- This part raises and lowers one arm of a clockwork figure, twice in each turn of its shaft, by way of a lever and a pull rod.
- Shaft: 3.96 mm, about 4 rpm. A 90 degree dimple for a cone-point M2.5 screw lies 3.75 mm to one side of the follower's mid-plane, in line with a low point of the motion.
- Follower: a steel lever 2 mm thick, with a nose of 2.5 mm radius on a 22 mm arm. The nose must move 3.1 mm in all. At the top of its stroke its centre is 18.5 mm from the shaft's axis.
- Force on the nose: about 2 N running, and 18 N if someone presses on the hand.
- Room: nearest pillar 19.7 mm from the axis; another cam's face 6.6 mm from the follower's mid-plane, on the side away from the dimple.
- Yearly need: 40. Oil or grease is allowed.

Two equal lifts a turn call for a two-lobed outline. The highest point is 18.5 - 2.5 = 16 mm from the axis and the lowest 12.9 mm, which gives the 3.1 mm stroke. Lobes of 11 mm radius run tangent into flanks of 18.6 mm. The outline is convex all round, so the nose never meets a corner. The flank leans at most about 15 degrees from square to the radius, so little of the push goes sideways.

The disc is 2 mm thick, like the lever. Brass runs well on the greased steel nose. The blank is turned with its hub in one holding, so bore and disc are square, and the outline is then milled.

The 10 mm hub, 5.5 mm long, leaves 3 mm of wall for the thread of the M2.5 screw. The screw points at a low point of the outline, so the dimple sets both the cam's timing and its place along the shaft.

The model, in build123d:

```python
"""Left arm cam. Its axis is z, and z = 0 is the disc's plain face: the follower's mid-plane lies at z = 1, and the hub stands toward +z, on the dimple's side."""

import math
from build123d import *

HUB_L, HUB_WALL, HUB_SCREW = 5.5, 3, 2.5  # every set screw and small nut is locked with a drop of thread lacquer
WHEEL_T = 2
CAMSHAFT_D = 4
CAM_R, CAM_T, CAM_LOBES = 16, 2, {"right": (3, 8.5), "left": (2, 11)}  # lobes and their radius; the head's cam is an eccentric
STROKE = {"right": 20, "left": 15, "head": 15}
RAISED = {"right": 0, "left": 1}
CRANK_ARM = 12
CRANK_POSE = 10
NECK_ARM = 8
BELL_ARM = 12
ON_FLOOR = (Align.CENTER, Align.CENTER, Align.MIN)


def sin(a):
    return math.sin(math.radians(a))


def cos(a):
    return math.cos(math.radians(a))


def toward(at, distance, angle):
    return at[0] + distance * cos(angle), at[1] + distance * sin(angle)


def bearing_of(start, end):
    return math.degrees(math.atan2(end[1] - start[1], end[0] - start[0]))


def bell_angle(head):
    """How far the bell crank is pulled round at that turn of the head."""
    return math.degrees(math.asin(NECK_ARM * sin(head) / BELL_ARM))


def bell_pull(head):
    return CRANK_ARM * (sin(bell_angle(head)) - sin(bell_angle(-STROKE["head"])))


def arm_pull(name, raised):
    return CRANK_ARM * (sin(CRANK_POSE + RAISED[name]) - sin(CRANK_POSE + RAISED[name] - raised))


def flank_r(name):
    """The radius of a cam's flank, negative where it is hollow."""
    low = CAM_R - LIFT[name]
    if name not in CAM_LOBES:
        return (CAM_R + low) / 2
    lobes, r = CAM_LOBES[name]
    c, half = CAM_R - r, 180 / lobes
    return (c * c + low * low - 2 * c * low * cos(half) - r * r) / (2 * (low - r - c * cos(half)))


LIFT = {name: arm_pull(name, STROKE[name]) for name in CAM_LOBES} | {"head": bell_pull(STROKE["head"])}


def radial_hole(d, z, length=12, angle=0):
    return Solid.make_cylinder(d / 2, length, Plane((0, 0, z), z_dir=(cos(angle), sin(angle), 0)))


def hubbed(web_solid, bore, hub_d, hub_l=HUB_L):
    """A wheel, cam or crank with a hub and its set screw."""
    with BuildPart() as piece:
        add(web_solid)
        Cylinder(hub_d / 2, WHEEL_T + hub_l, align=ON_FLOOR)
        Cylinder(bore / 2, WHEEL_T + hub_l, align=ON_FLOOR, mode=Mode.SUBTRACT)
        add(radial_hole(HUB_SCREW, WHEEL_T + hub_l / 2, hub_d), mode=Mode.SUBTRACT)
    return piece.part


CAM_HUB_D = CAMSHAFT_D + 2 * HUB_WALL


def cam_outline(name):
    """Round lobes joined by tangent flanks, with a valley on +x."""
    low = CAM_R - LIFT[name]
    if name not in CAM_LOBES:
        return Face(Wire.make_circle(flank_r(name), Plane((-LIFT[name] / 2, 0, 0))))
    lobes, r = CAM_LOBES[name]
    half = 180 / lobes
    centre = toward((0, 0), CAM_R - r, half)
    x, y = toward(centre, math.copysign(r, -flank_r(name)), bearing_of(centre, (low - flank_r(name), 0)))
    arcs = [Edge.make_three_point_arc((x, -y), (low, 0), (x, y)), Edge.make_three_point_arc((x, y), toward((0, 0), CAM_R, half), Vector(x, -y).rotate(Axis.Z, 2 * half))]
    return Face(Wire([arc.rotate(Axis.Z, 2 * half * k) for k in range(lobes) for arc in arcs]))


name = "left"

result = hubbed(Solid.extrude(cam_outline(name), (0, 0, CAM_T)), CAMSHAFT_D, CAM_HUB_D)
```
